- Closes the joint between a granulator's removable screen and the fixed wear ring at each end of the rotor, so that plastic cannot slip past the screen. Two a machine, 80 a year.
- Datum: rotor axis and the machine's middle. Angles start at the horizontal to the rear and run over the top.
- Rotor knives sweep a radius of 210 mm.
- Screen: inner radius 215 mm, from 168° to 313°, ending 386 mm from the middle.
- The side of the bin that carries the screen stands from 390 to 396 mm, its edge at a radius of 221 mm. It swings down and away with the screen, while this part stays.
- Behind the joint: a ledge inside the bin's side, from 375 to 390 mm and also at a radius of 221 mm, carries the screen's end and floors the gap beside it. A pile seal on the side's outer face, from a radius of 224 to 233 mm, closes the 4.5 mm to the wear ring.
- Wear ring: 450 HB steel, its flat face at 400.5 mm, from a radius of 214 mm outward. The part is fixed to it.
- Bed knives end at about 164°, and a beam begins at about 316°.
- Load: granulate dragged along by the rotor.

Between the screen's end and the wear ring lie 14.5 mm, with the edge of the bin's side in the middle. The strip bridges them from the ring, because the bin has to swing away freely.

It is 12 mm wide, covers the bin's edge completely and stops 2.5 mm short of the screen. Its inner radius is 215 mm, the same as the screen's, so granulate meets no step and the knives keep their 5 mm. With a thickness of 4 mm, 2 mm remain between strip and bin's edge. Bits finer than these gaps still get behind the strip, where the ledge and the pile seal hold them back.

The arc of 150° runs from 165° to 315°. It overlaps the screen by 3° at the front and 2° at the rear, and just fits between knives and beam.

I cut it from S355 sheet and roll it, which needs no tool for 80 pieces a year. It is welded to the ring. The ring's hard steel has to be preheated for that.

The part in build123d (millimetres):

```python
"""Lap strip. On the wear ring, it carries the screen's face on over the edge of the bin's side.

z is the rotor's axis, but z = 0 is one edge of the strip, not the machine's middle.
The arc starts on x, which lies at 165 degrees once the strip is fitted.
"""

from build123d import *

SCREEN_R = 215
LAP = (12, 4)
LAP_WRAP = 150


def outline(corners):
    if sum(a[0] * b[1] - a[1] * b[0] for a, b in zip(corners, [*corners[1:], corners[0]])) < 0:
        corners = corners[::-1]
    with BuildSketch() as sketch:
        Polygon(*[c[:2] for c in corners], align=None)
        for corner in corners:
            if len(corner) > 2:
                fillet(sketch.vertices().sort_by_distance((*corner[:2], 0))[0], corner[2])
    return sketch.sketch


def oblong(xs, ys, *radius):
    return [(xs[0], ys[0], *radius), (xs[1], ys[0], *radius), (xs[1], ys[1], *radius), (xs[0], ys[1], *radius)]


wide, thick = LAP
with BuildPart() as strip:
    revolve(Plane.XZ * outline(oblong((SCREEN_R, SCREEN_R + thick), (0, wide))), Axis.Z, LAP_WRAP)

result = strip.part
```
